Between a robot's wrist casting and the bearing housing of its tool axis sits the housing of a strain-wave gear, which takes a reaction of up to 98 N m and must keep its grease in and dust out. Taking the casting's underside and the tool axis as datum: the casting has a 92 mm H6 bore, 17 mm deep; the gear's fixed ring, 85 × 10 mm with twelve M4 holes on a 75 mm circle, stands with its lower face 2 mm up; its 63 mm cup turns inside and reaches 20 mm down; and the bearing housing begins 30 mm down, with a 95 mm H6 bore free for 4 mm and, in its upper face, its own 100 × 2 mm O-ring, which seals against this part. Twelve M4 screws on a 116 mm circle hold all three together, grease is pumped in from the side, and 400 are needed a year.

The gear suffers if ring, motor and output bearing are out of line, so this part is mainly three concentric diameters. I turn it from 6061 and cut all three in one chucking, held to 0.02 to 0.025 mm of each other.

A 92 mm spigot, 9 mm high, enters the casting. Inside it is the 85 mm seat for the fixed ring, with its floor 2 mm up. Below, a 95 mm spigot 3.5 mm long enters the bearing housing and stops 0.5 mm short of the bearing. Each spigot has at least 0.01 mm of play.

The 66 mm bore leaves the cup 1.5 mm all round. Twelve M4 threads hold the ring: at 4 kN each, friction carries 12 × 4,000 × 0.15 × 0.0375 = 270 N m. The outside steps from 130 to 126 mm, which leaves metal outside the long screws. An O-ring groove in the upper face seals the joint, and an M6 nipple thread leads into a 4 mm grease way.

The part in OpenSCAD (millimetres):

```openscad
// Gear housing.

$fn = 96;
FINE = 360;  // facets of the large turned faces
eps = 0.01;

LEAD_IN = 0.5;
EDGE_BREAK = 0.4;  // on the cut edges that a hand meets
CLOSE_PLAY = 0.01;  // off the pilots that centre the strain wave gear, in H6 bores
M4_PITCH = 0.7;
M6_PITCH = 1;
M4_CLEAR = 4.5;

CORD = 2;  // squeezed 20%, filled 79%
GROOVE_W = 2.5;
GROOVE_DEPTH = 1.6;
GEAR_RINGS = [[130, 21], [126, 9]];  // the gear housing's steps: diameter, height
GEAR_SPIGOT = [92, 9];
CUP_ROOM = 66;
SPLINE_SEAT = 2;
TOOL_NIPPLE_Z = -15;
HOUSING_SCREWS_PCD = 116;
SW_OD = 85;
SW_PCD = 75;
CR_OD = 95;
GEAR_HOUSING_H = GEAR_RINGS[0][1] + GEAR_RINGS[1][1];
BEARING_SUNK = 4;
HOUSING_GROOVE = 100;  // in the upper face of the gear housing

module circle_of(pcd, count, start = 0) {
    for (k = [0 : count - 1])
        rotate([0, 0, start + 360 * k / count])
            translate([pcd / 2, 0, 0])
                children();
}

// A plain hole, down from z = 0.
module drill(d, depth) {
    translate([0, 0, -depth - eps])
        cylinder(d = d, h = depth + 2 * eps);
}

// A tapped hole, down from z = 0, with its core drilled three pitches deeper.
module tap(d, pitch, depth) {
    r = d / 2;
    core = (d - pitch) / 2;
    drilled_depth = depth + 3 * pitch;
    point = core / tan(140 / 2);
    rotate_extrude()
        polygon([
            [0, eps], [r, eps], [r, -depth], [core, -depth],
            [core, -drilled_depth], [0, -drilled_depth - point]
        ]);
}

module groove(bore) {
    rotate_extrude($fn = FINE)
        translate([(bore + CORD - GROOVE_W) / 2, -GROOVE_DEPTH])
            square([GROOVE_W, GROOVE_DEPTH + eps]);
}

module gear_housing_section() {
    d1 = GEAR_RINGS[0][0];
    h1 = GEAR_RINGS[0][1];
    d2 = GEAR_RINGS[1][0];
    up = (GEAR_SPIGOT[0] - CLOSE_PLAY) / 2;
    down = (CR_OD - CLOSE_PLAY) / 2;
    low = -GEAR_HOUSING_H;
    c = LEAD_IN;
    foot = low - BEARING_SUNK + 0.5;
    polygon([
        [CUP_ROOM / 2, foot],
        [down - c, foot],
        [down, foot + c],
        [down, low],
        [d2 / 2 - EDGE_BREAK, low],
        [d2 / 2, low + EDGE_BREAK],
        [d2 / 2, -h1],
        [d1 / 2 - 1, -h1],
        [d1 / 2, 1 - h1],
        [d1 / 2, -1.5],
        [d1 / 2 - 1.5, 0],
        [up, 0],
        [up, GEAR_SPIGOT[1] - c],
        [up - c, GEAR_SPIGOT[1]],
        [SW_OD / 2 + c, GEAR_SPIGOT[1]],
        [SW_OD / 2, GEAR_SPIGOT[1] - c],
        [SW_OD / 2, SPLINE_SEAT],
        [CUP_ROOM / 2, SPLINE_SEAT]
    ]);
}

module tool_grease() {
    translate([0, GEAR_RINGS[0][0] / 2, TOOL_NIPPLE_Z])
        rotate([-90, 0, 0]) {
            tap(6, M6_PITCH, 8);
            drill(4, (GEAR_RINGS[0][0] - CUP_ROOM) / 2 + 1);
        }
}

module housing() {
    difference() {
        rotate_extrude($fn = FINE)
            gear_housing_section();

        circle_of(HOUSING_SCREWS_PCD, 12, 15)
            drill(M4_CLEAR, GEAR_HOUSING_H);

        translate([0, 0, SPLINE_SEAT])
            circle_of(SW_PCD, 12)
                tap(4, M4_PITCH, 8);

        tool_grease();
        groove(HOUSING_GROOVE);
    }
}

housing();
```
